Purpose: to join a tall steel mast to the flat deck of a warehouse vehicle. We make 60 a year.

Origin on the deck above the drive axle's middle, y rearward. The mast ends in a steel cross bar, 414 long and 38.1 wide, centred at y = -29. The deck offers four M8 threads at x = ±119, y = 10 and 100. Two M8 lifting screws pass at x = ±122, y = 30; when used, their 18 mm collars bear on your part.

Rack posts and brackets occupy the deck outside x = ±160 from y = 2 to 60, and a reader starts at y = 122. A cable grommet with a 16 mm head sits in the deck at x = -152, y = 20.

A person pulling the mast until the vehicle tips puts 194 N m into the joint fore and aft, or 86 N m sideways. The mast must come off with ordinary spanners.

The threads all lie behind the bar, so the plate is a T: a strip under the whole bar, and a 280 mm wide foot running back to y = 114. That keeps 20 mm from the rack posts, 8 mm from the reader and 4 mm from the grommet. The strip is 44 mm deep, which leaves a 6 mm ledge behind the bar for the weld.

A rearward pull of 194 N m is the hard case. If the plate bears only on its rear edge, 104 mm behind the front bolts, that edge takes 1,865 N. Across the window's front corners and the lifting screws' holes the bending stress reaches about 186 MPa in 6.35 mm S235, under its 235 MPa. In 4.76 mm plate it would be about 331 MPa.

The window, 170 x 66 mm with 20 mm corners, saves half a kilogram. Bolts get 9 mm holes. The lifting screws get 12 mm, small enough for their collars to bear.

Laser-cut flat, it is welded to the bar and coated with the mast.

The part in build123d (millimetres):

```python
"""Mast foot plate."""

from build123d import *

THICK = 6.35
CLEAR = {3: 3.4, 4: 4.5, 6: 6.6, 8: 9}  # clearance holes, ISO 273
CARRIER_X = 100
CARRIER_T = 44
ROD_X = CARRIER_X + CARRIER_T / 2
LIFT_Y = 30
LIFT_HOLE = 12
TUBE = 38.1
MAST_Y, UPRIGHT_X = -29, 119
FOOT_PLATE_W, FOOT_PLATE_REAR = 280, 114
MAST_BOLTS = [(x, y) for x in (-UPRIGHT_X, UPRIGHT_X) for y in (10, 100)]
FOOT_BAR_L = 414
CUT = Mode.SUBTRACT
SIDES = (-1, 1)


def pair(pitch, x=0, y=0):
    """Two places, pitch apart along x."""
    return [(x + s * pitch / 2, y) for s in SIDES]


def drill(places, diameter):
    """Through holes along z in the part being built."""
    with BuildSketch() as holes:
        with Locations(*places):
            Circle(diameter / 2)
    extrude(holes.sketch, amount=THICK + 1, mode=CUT)


front = MAST_Y - TUBE / 2
with BuildPart() as foot:
    with BuildSketch() as outline:
        with Locations((0, front)):
            Rectangle(FOOT_BAR_L, TUBE + 6, align=(Align.CENTER, Align.MIN))
            Rectangle(FOOT_PLATE_W, FOOT_PLATE_REAR - front, align=(Align.CENTER, Align.MIN))
        fillet(outline.vertices(), 3)
        with Locations((0, 66)):
            RectangleRounded(170, 66, 20, mode=CUT)
    extrude(amount=THICK)
    drill(MAST_BOLTS, CLEAR[8])
    drill(pair(2 * ROD_X, y=LIFT_Y), LIFT_HOLE)

result = foot.part
```
